This is the outer body of a prosthetic forearm. Datum: elbow axis at the centre plane; distances run forward to the hand, then up or down.

- Wrist ring, 50 mm across and 23 long: front face 222 forward, axis 27 down, with two radial coupling screws on the inner side.
- Side straps: seats 44 mm either side, M3 screws 20 and 31 forward.
- Steel tongue, 14 x 3 mm: 46 to 58 mm from the axis, 18° forward of straight down, 3.6 mm inward. It pushes with 490 N.
- Battery drawer through the inner wall: 72 to 151 forward, 2 to 50 down; M3 screws at 66 and 157, 32 down.
- On top: a 10 mm switch with an oval 27 x 15 mm cap at 98, and an 8 mm charging socket at 180.
- Two electrode leads from the upper arm, 2 mm thick: they enter the battery's room 58 forward, 41 down and 8 outward.

The upper arm must close to 135°, and the forearm turn on it 40° inward and 15° outward. Splashes, knocks, 2 kg in the hand. Width limit 95 mm. 120 a year.

The body is a tube with many seats inside it. Sintered PA12 forms them with the wall in one print, standing on end, and at 120 a year needs no tool. Paint finishes it.

The wall is 3 mm, but thins to 1.9 mm over the wrist ring, which backs it. The tube tapers from 84 mm wide at the elbow to 54 mm at the wrist, where a 50.2 mm bore leaves a bond gap round the ring. Pads 7 mm thick back the straps and take melted-in M3 inserts. A block round the tongue spreads its 490 N over about 30 mm², or 16 MPa.

A 2.2 mm bulkhead parts the battery's room from the elbow, with a 10 mm hole for the electrode leads. The switch sits in the 3 mm floor of a well, whose 3 mm drain leads through that bulkhead, so water in the well misses the battery. Two other ways to the battery need a seal. When the arm hangs, water that gets in at the elbow would run through the 10 mm hole, as the two leads fill only 6 of its 79 mm², and splashes would pass the 0.3 mm gap round the drawer. Neutral-cure silicone, which spares the copper of the wiring, fills both. In the hole it laps onto the bulkhead and grips the leads, so they keep slack on either side, for the elbow's bend and for the drawer's way out. Round the drawer it is wiped on the edge before the drawer is pushed home, and cures for a day before the arm is worn. The battery charges through its socket, so the drawer is cut free only for service, and sealed afresh each time it is shut. The top edge is scooped to the upper arm's swept shape for full bend, and the heel is notched on the inner side for the inward turn.

The part in CadQuery (millimetres):

```python
"""Forearm shell. The elbow's axis lies along Y at x = 0, z = 72; the hand is toward -X, the inner side toward +Y, and Z is up."""

import math
import cadquery as cq

WRIST_X, ARM_Z, ELBOW_Z = -222, 45, 72
RING_TILT = 18  # the elbow's frame leans back by this, so that the tongue points forward of straight down
ELBOW_POSE = 86
ELBOW_SHUT = 135
TURN_IN, TURN_OUT = -40, 15  # degrees that the forearm turns inward and outward on the upper arm
FLEX = ELBOW_SHUT - ELBOW_POSE
SHELL_WALL = 3
FRICTION_T = 1
EAR_IN = 6.1
WHEEL_T = 3
WHEEL_Y = EAR_IN - FRICTION_T
TONGUE_W, TONGUE_ROOT, TONGUE_END = 14, 46, 58
STRAP_Y = 44
STRAP_R = 15.5
STRAP_TIP_R = 7.5
STRAP_DROP = 3.5
STRAP_HOLES = (20, 31)
STRAP_PAD = 7
STRAP_BOSS = (27, 3)
FOREARM_ROWS = ((WRIST_X, -27, 27, 18, 72, 2, ARM_Z), (-204, -28, 28, 17, 72, 2, ARM_Z), (-182, -29, 29, 13, 72.5, 2, ARM_Z),
                (-156, -32, 32, 8, 74.5, 2.1, ARM_Z), (-128, -36, 36, 3, 79, (2.1, 2.2), ARM_Z), (-98, -39, 39, 0.5, 83, (2.1, 2.2), ARM_Z),
                (-68, -41, 41, 2, 85, (2.3, 2.2), ARM_Z), (-38, -42, 42, 4.5, 86, (3.4, 2.2), ARM_Z), (-10, -42, 42, 3, 90, (5, 2.2), ARM_Z),
                (20, -42, 42, 0.5, 92, (5, 2.2), ARM_Z), (46, -42, 42, 0.5, 92, (5, 2.2), ARM_Z))
SCOOP_LINE = ((-76, 89), (-54, 83), (-34, 76))
HEEL_LINE = ((8.5, 61), (16, 46), (24, 27), (43, -2))
INNER_HEEL = ((-4, 11), (46, 17), (46, 66), (16, 66), (-4, 29))  # the upper arm's lower edge swings through it when the straight arm is turned in
SCOOP_RADII, SCOOP_CENTRE, SCOOP_LEAN, SCOOP_FROM = (53.5, 41.5), 11, 3, 13.4  # so that the elbow shuts fully
PORT_X = -180
PORT_Z = 72.3
PORT_D = 14
PORT_NUT, PORT_NUT_Z = (8, 13, 4), PORT_Z - 7.5
BUTTON_X = -98
BUTTON_Z = 84.5
BUTTON_OVAL = (27, 15)
BUTTON_PLAY = 0.5
BUTTON_H = 5
BUTTON_SPARE = 1
SWITCH_THREAD = (10, 0.75)
SWITCH_FLAT = 4.5
SWITCH_FLANGE = (14, 1.5)
SWITCH_TRAVEL = 2
GASKET_FITTED = 1.2
SWITCH_Z = BUTTON_Z - BUTTON_H - SWITCH_TRAVEL - BUTTON_SPARE - SWITCH_FLANGE[1]
WELL_Z, WELL_FLOOR, DRAIN_D, DRAIN_WALL, DRAIN_FALL = SWITCH_Z - GASKET_FITTED, 3, 3, 1.5, 5  # the well drains through the bulkhead
BULKHEAD, BULKHEAD_T, BULKHEAD_HOLE = ((-58, -5), (-58, 65), (-86, 92)), 2.2, (-8, 31, 10)  # the hole: y, z, diameter; silicone fills it round the leads
KEEL, KEEL_T = ((-59, 0), (-15, 0), (-22, 28), (-59, 20)), 4
PACK_X, PACK_Z, PACK = -111.5, 27, (69, 37.5, 19)  # battery and power board lie in a drawer on the inner side
CRADLE_WALL = 1.6
CRADLE_PLAY = 0.3  # round the drawer, silicone fills it each time the drawer is shut
REST_X = (-135, -88)
CRADLE_Z, CRADLE_HIGH = PACK_Z + PACK[2] / 2, PACK[2] + 2 * CRADLE_PLAY + 2 * CRADLE_WALL
HATCH, HATCH_SCREWS, HATCH_EAR, HATCH_SEAT = ((-151, 22), (-72, 22), (-72, 70), (-108, 70), (-151, 56)), ((-157, 40), (-66, 40)), 10, 4.6
WRIST_D = 50
WRIST_L = 23
KEEPER_AT = -12.2
KEEPER_ANGLES = (45, 135)


def sin(degrees):
    return math.sin(math.radians(degrees))


def cos(degrees):
    return math.cos(math.radians(degrees))


def turned(axis, degrees):
    return cq.Location((0, 0, 0), axis, degrees)


ELBOW = cq.Location((0, 0, ELBOW_Z), (0, 1, 0), RING_TILT)
STRAPS = [cq.Plane((0, side * STRAP_Y, ELBOW_Z), (-cos(STRAP_DROP), 0, -sin(STRAP_DROP)), (0, side, 0)) for side in (-1, 1)]
KEEPERS = [cq.Plane((WRIST_X - KEEPER_AT, 0, ARM_Z), (1, 0, 0), (0, sin(a), cos(a))) for a in KEEPER_ANGLES]
DRAIN = cq.Plane((BUTTON_X + BUTTON_OVAL[0] / 2 - 1, 0, WELL_Z + DRAIN_D / 2 - 0.3), (0, 1, 0), (cos(DRAIN_FALL), 0, -sin(DRAIN_FALL)))


def section(x, y0, y1, z0, z1, n, mid):
    """The outline across X at x: y0 to y1 wide at height mid, z0 to z1 high. n: 2 an ellipse, 6 nearly square; (above, below) if they differ."""
    y, half, edges = (y0 + y1) / 2, (y1 - y0) / 2, []
    for high, power in zip((z1 - mid, z0 - mid), n if isinstance(n, tuple) else (n, n)):
        turns = [k * math.pi / 400 for k in range(401)]
        rise = [abs(math.sin(t)) ** (2 / power) if 0 < k < 400 else 0 for k, t in enumerate(turns)]
        fine = [cq.Vector(x, y + half * math.copysign(abs(math.cos(t)) ** (2 / power), math.cos(t)), mid + high * r) for t, r in zip(turns, rise)]
        run = [0]
        for a, b in zip(fine, fine[1:]):
            run.append(run[-1] + (b - a).Length)
        points = [fine[0]]
        for k in range(1, 12):
            s = run[-1] * k / 12
            i = sum(r <= s for r in run) - 1
            points.append(fine[i] + (fine[i + 1] - fine[i]) * ((s - run[i]) / (run[i + 1] - run[i])))
        points.append(fine[-1])
        ways = [cq.Vector(0, 0, up * high).normalized() * (run[-1] / 12) for up in (1, -1)]
        edges.append(cq.Edge.makeSpline(points, ways, parameters=list(range(13)), scale=False))
    return cq.Wire.assembleEdges(edges)


def even(rows, count):
    """Rows at even steps, on curves that pass through the given ones and never overshoot them."""
    flat = [(*r[:5], *(r[5] if isinstance(r[5], tuple) else (r[5], r[5])), r[6]) for r in rows]
    steps = [math.hypot(b[0] - a[0], max(abs(v - u) for u, v in zip(a[1:5], b[1:5]))) for a, b in zip(flat, flat[1:])]
    rates = [[(v - u) / h for u, v in zip(a, b)] for a, b, h in zip(flat, flat[1:], steps)]
    slopes = [rates[0], *([2 * p * q / (p + q) if p * q > 0 else 0 for p, q in zip(a, b)] for a, b in zip(rates, rates[1:])), rates[-1]]
    out = []
    for i in range(count):
        s, k = i * sum(steps) / (count - 1), 0
        while k < len(steps) - 1 and s > steps[k]:
            s, k = s - steps[k], k + 1
        t, h = s / steps[k], steps[k]
        r = [(1 + 2 * t) * (1 - t) ** 2 * a + t * (1 - t) ** 2 * h * p + t * t * (3 - 2 * t) * b + t * t * (t - 1) * h * q
             for a, b, p, q in zip(flat[k], flat[k + 1], slopes[k], slopes[k + 1])]
        out.append((*r[:5], (r[5], r[6]), r[7]))
    return out


def body(rows, wall=0.0, past=0.0):
    """A smooth solid along X through rows (x, y0, y1, z0, z1, n, mid).
    With wall: what lies that far inside; it runs past the open ends."""
    near = [(rows[max(k - 1, 0)], rows[min(k + 1, len(rows) - 1)]) for k in range(len(rows))]
    rows = [(r[0], *(r[i] + wall * math.hypot(1, (b[i] - a[i]) / (b[0] - a[0])) * (1 if i % 2 else -1) for i in range(1, 5)), *r[5:])
            for r, (a, b) in zip(rows, near)]
    first, last = rows[0], rows[-1]
    rows = [(first[0] - past, *first[1:]), *rows[1:-1], (last[0] + past, *last[1:])]
    return cq.Solid.makeLoft([section(*r) for r in even(rows, len(rows) + 3)])


forearm = body(FOREARM_ROWS)


def surface_y(x, z):
    """Where a ray toward +Y from inside leaves the forearm."""
    ray = cq.Edge.makeLine(cq.Vector(x, 0, z), cq.Vector(x, 100, z))
    return max(v.Y for v in ray.intersect(forearm).Vertices())


def strap_pad(plane, grow=0):
    """The taut outline round the strap's two ends, as a pad under the strap."""
    root, tip, far = STRAP_R + grow, STRAP_TIP_R + grow, STRAP_HOLES[1]
    c = (root - tip) / far
    s = math.sqrt(1 - c * c)
    return (
        cq.Workplane(plane)
        .moveTo(root * c, -root * s)
        .lineTo(far + tip * c, -tip * s)
        .threePointArc((far + tip, 0), (far + tip * c, tip * s))
        .lineTo(root * c, root * s)
        .threePointArc((-root, 0), (root * c, -root * s))
        .close()
        .extrude(-STRAP_PAD)
    )


def socket_room():
    """What the upper arm's lower end takes up, seen from the elbow's axis."""
    lean = turned((0, 1, 0), SCOOP_LEAN - RING_TILT) * cq.Location((SCOOP_CENTRE, 0, 0))
    above = cq.Workplane("XY", origin=(0, 0, SCOOP_FROM)).rect(400, 400).extrude(200)
    return cq.Workplane(cq.Plane(lean)).ellipse(*SCOOP_RADII).extrude(100).intersect(above).val()


hatch_seats = [(x, round(surface_y(x, z) - HATCH_SEAT, 1), z) for x, z in HATCH_SCREWS]

# what stands on the inside of the wall
fittings = (
    cq.Workplane(DRAIN)
    .circle(DRAIN_D / 2 + DRAIN_WALL)
    .extrude(25)
    .intersect(
        cq.Workplane("XZ", origin=(0, 10, 0))
        .polyline([*BULKHEAD, (BUTTON_X, BULKHEAD[0][1])])
        .close()
        .extrude(20)
    )
)
fittings = fittings.union(cq.Workplane("YZ", origin=(WRIST_X - 1, 0, ARM_Z)).circle(40).extrude(WRIST_L + 4))
# two ribs carry the drawer's end and stop the battery
fittings = fittings.union(
    cq.Workplane("XY", origin=(0, -PACK[1] / 2 - 9, PACK_Z + 5))
    .pushPoints([(x, 0) for x in REST_X])
    .box(3, 30, 22)
)
fittings = fittings.cut(cq.Workplane("XY", origin=(PACK_X, 0, CRADLE_Z)).box(PACK[0], PACK[1] + 0.1, CRADLE_HIGH + 0.4))
for x, y, z in hatch_seats:
    fittings = fittings.union(cq.Workplane("XZ", origin=(x, y - 6, z)).circle(HATCH_EAR / 2 + 2.5).extrude(-20))
fittings = fittings.union(
    cq.Workplane("XZ", origin=(0, 50, 0))
    .polyline([*BULKHEAD, *[(x - BULKHEAD_T, z) for x, z in BULKHEAD[::-1]]])
    .close()
    .extrude(100)
)
fittings = fittings.union(
    cq.Workplane("XZ", origin=(0, WHEEL_Y - WHEEL_T / 2 + KEEL_T / 2, 0))
    .polyline(KEEL)
    .close()
    .extrude(KEEL_T)
)
fittings = fittings.union(
    cq.Workplane(cq.Plane(ELBOW * cq.Location((0, WHEEL_Y - WHEEL_T / 2, -TONGUE_ROOT))))
    .rect(TONGUE_W + 9, 16)
    .extrude(-40)
)
fittings = fittings.union(cq.Workplane("XY", origin=(PORT_X, 0, PORT_NUT_Z + 1)).circle(PORT_D / 2 + 2.5).extrude(12))
fittings = fittings.union(
    cq.Workplane("XY", origin=(BUTTON_X, 0, WELL_Z - WELL_FLOOR))
    .ellipse(BUTTON_OVAL[0] / 2 + 2, BUTTON_OVAL[1] / 2 + 2)
    .extrude(16)
)
fittings = fittings.intersect(cq.Workplane(obj=body(FOREARM_ROWS, SHELL_WALL / 2)))

shell = cq.Workplane(obj=forearm).cut(cq.Workplane(obj=body(FOREARM_ROWS, SHELL_WALL, past=1))).union(fittings)
for strap in STRAPS:
    shell = shell.union(strap_pad(strap, -0.5))

# room for the elbow
shell = shell.cut(
    cq.Workplane("XZ", origin=(0, 60, 0))
    .moveTo(*SCOOP_LINE[0])
    .spline(SCOOP_LINE[1:], includeCurrent=True)
    .lineTo(-12, SCOOP_LINE[-1][1] + 2)
    .lineTo(0, ELBOW_Z)
    .lineTo(*HEEL_LINE[0])
    .spline(HEEL_LINE[1:], includeCurrent=True)
    .lineTo(60, HEEL_LINE[-1][1])
    .lineTo(60, 100)
    .lineTo(SCOOP_LINE[0][0], 100)
    .close()
    .extrude(120)
)
shell = shell.cut(cq.Workplane("XZ", origin=(0, 60, ELBOW_Z)).circle(STRAP_BOSS[0] / 2 + 0.4).extrude(120))
socket = socket_room()
for turn in (TURN_OUT, 0, TURN_IN / 3, 2 * TURN_IN / 3, TURN_IN):
    shell = shell.cut(cq.Workplane(obj=socket.moved(ELBOW * turned((0, 1, 0), -FLEX) * turned((0, 0, 1), -turn))))
shell = shell.cut(
    cq.Workplane("XZ", origin=(0, 22, 0))
    .polyline(INNER_HEEL)
    .close()
    .extrude(-30)
    .edges("|Y")
    .fillet(5)
)

# straps and tongue
for strap in STRAPS:
    shell = shell.cut(
        cq.Workplane(strap)
        .workplane(offset=-7)
        .pushPoints([(x, 0) for x in STRAP_HOLES])
        .circle(2)
        .extrude(14)
    )
shell = shell.cut(
    cq.Workplane(cq.Plane(ELBOW * cq.Location((0, WHEEL_Y - WHEEL_T / 2, 1 - TONGUE_ROOT))))
    .rect(TONGUE_W + 0.2, WHEEL_T + 0.3)
    .extrude(-(TONGUE_END - TONGUE_ROOT + 2))
)

# wrist
shell = shell.cut(cq.Workplane("YZ", origin=(WRIST_X - WRIST_L, 0, ARM_Z)).circle(WRIST_D / 2 + 0.1).extrude(2 * WRIST_L))
shell = shell.cut(cq.Workplane("YZ", origin=(WRIST_X - WRIST_L - 5, 0, ARM_Z)).circle(WRIST_D / 2 - 3).extrude(2 * WRIST_L + 10))
for keeper in KEEPERS:
    shell = shell.cut(cq.Workplane(keeper).circle(4.7).extrude(40))

# the drawer's way through the inner wall, and the pockets for its two ears
shell = shell.cut(
    cq.Workplane("XZ")
    .polyline(HATCH)
    .close()
    .offset2D(CRADLE_PLAY, "intersection")
    .extrude(-60)
    .edges("|Y")
    .fillet(5 + CRADLE_PLAY)
)
for (x, y, z), side in zip(hatch_seats, (1, -1)):
    shell = shell.cut(
        cq.Workplane("XZ", origin=(x + side * HATCH_EAR / 2, y, z))
        .slot2D(2 * HATCH_EAR + 2 * CRADLE_PLAY, HATCH_EAR + 2 * CRADLE_PLAY)
        .extrude(-20)
    )
for seat in hatch_seats:
    shell = shell.cut(cq.Workplane("XZ", origin=seat).circle(2).extrude(7))

shell = shell.cut(
    cq.Workplane("YZ", origin=(BULKHEAD[0][0] - 3, *BULKHEAD_HOLE[:2]))
    .circle(BULKHEAD_HOLE[2] / 2)
    .extrude(6)
)

# port
shell = shell.cut(cq.Workplane("XY", origin=(PORT_X, 0, PORT_Z - 10)).circle(PORT_NUT[0] / 2 + 0.15).extrude(20))
shell = shell.cut(cq.Workplane("XY", origin=(PORT_X, 0, PORT_Z)).circle(PORT_D / 2 + 0.2).extrude(5))
shell = shell.cut(
    cq.Workplane("XY", origin=(PORT_X, 0, PORT_NUT_Z))
    .polygon(6, (PORT_NUT[1] + 0.2) / cos(30))
    .extrude(PORT_NUT[2])
)

# the button's well
well = cq.Workplane("XY", origin=(BUTTON_X, 0, WELL_Z))
shell = shell.cut(
    well.ellipse(BUTTON_OVAL[0] / 2 + BUTTON_PLAY, BUTTON_OVAL[1] / 2 + BUTTON_PLAY)
    .extrude(15)
)
# the switch's threaded body has a flat, which holds it while its nut is tightened
bush_r, flat_x = SWITCH_THREAD[0] / 2 + 0.2, SWITCH_FLAT + 0.2
flat_y = math.sqrt(bush_r**2 - flat_x**2)
shell = shell.cut(
    cq.Workplane("XY", origin=(BUTTON_X, 0, WELL_Z))
    .moveTo(flat_x, -flat_y)
    .lineTo(flat_x, flat_y)
    .threePointArc((-bush_r, 0), (flat_x, -flat_y))
    .close()
    .extrude(-WELL_FLOOR)
)
shell = shell.cut(cq.Workplane(DRAIN).circle(DRAIN_D / 2).extrude(25))

result = shell
```
